Two short links connect a humanoid's waist drives with the plate under its torso; 100 are needed a year. Each runs from a ball on a 52 mm crank to a ball on the plate, 62.1 mm away, and passes up to 1.5 kN in pull and push. The balls sit in steel races, 19 mm outside and 7 mm wide, which the link must hold firmly. The studs tilt up to 18 degrees against the link as the torso leans sideways, and the collar of each stud begins 7 mm from the ball's centre. The place is dry but open to dust.

The link is short, so slimming it between its ends would save little. A plain bar with round ends, 24 mm wide and 7 mm thick, does the work and is quickly milled. Its thickness matches the races, and keeps it clear of the studs' collars at 18 degrees of tilt.

Each race is pressed into its eye with 0.04 mm of interference, and needs no ring or plate to hold it. Beside the race 2.5 mm of wall remain on each side, 35 mm² in all, and 1.5 kN put 43 MPa into them. The press fit adds up to 150 MPa of steady tension. 7075 bears the two together with a good margin, at a third of the weight of steel.

Both ends are alike, so the link cannot be fitted the wrong way round. Four 2 mm holes lie next to the eyes.

The part in FreeCAD (millimetres):

```python
"""Waist link."""

import math
import FreeCAD as App
import Part
from FreeCAD import Vector

PRESS = 0.02


def slot(a, b, width):
    a, b = Vector(*a, 0), Vector(*b, 0)
    along = (b - a).normalize() * (width / 2)
    side = Vector(-along.y, along.x, 0)
    edges = [
        Part.Arc(a + side, a - along, a - side).toShape(),
        Part.LineSegment(a - side, b - side).toShape(),
        Part.Arc(b - side, b + along, b + side).toShape(),
        Part.LineSegment(b + side, a + side).toShape(),
    ]
    return Part.Face(Part.Wire(edges))


def bore(d, depth, on, lead):
    """A flat-bottomed bore from the plane into -z, with a lead-in."""
    profile = Part.makePolygon([
        Vector(0, 0, 0),
        Vector(d / 2 + lead, 0, 0),
        Vector(d / 2, 0, -lead),
        Vector(d / 2, 0, -depth),
        Vector(0, 0, -depth),
        Vector(0, 0, 0),
    ])
    solid = Part.Face(profile).revolve(Vector(0, 0, 0), Vector(0, 0, 1), 360)
    return solid.translated(on)


EYE_WIDTH = 7
RACE_D = 19
WAIST_CRANK_TIP = (-52, -6)
WAIST_LINK_TOP = (-55, 56)
WAIST_LINK = math.dist(WAIST_CRANK_TIP, WAIST_LINK_TOP)

link = slot((0, 0), (WAIST_LINK, 0), 24).extrude(Vector(0, 0, EYE_WIDTH))
link.translate(Vector(0, 0, -EYE_WIDTH / 2))

for x in (0, WAIST_LINK):
    link = link.cut(bore(RACE_D - 2 * PRESS, EYE_WIDTH, Vector(x, 0, EYE_WIDTH / 2), 0.3))

for x in (13, WAIST_LINK - 13):
    for y in (-7, 7):
        link = link.cut(Part.makeCylinder(1, 2 * EYE_WIDTH, Vector(x, y, -EYE_WIDTH)))

result = link.Solids[0]
Part.show(result)
```
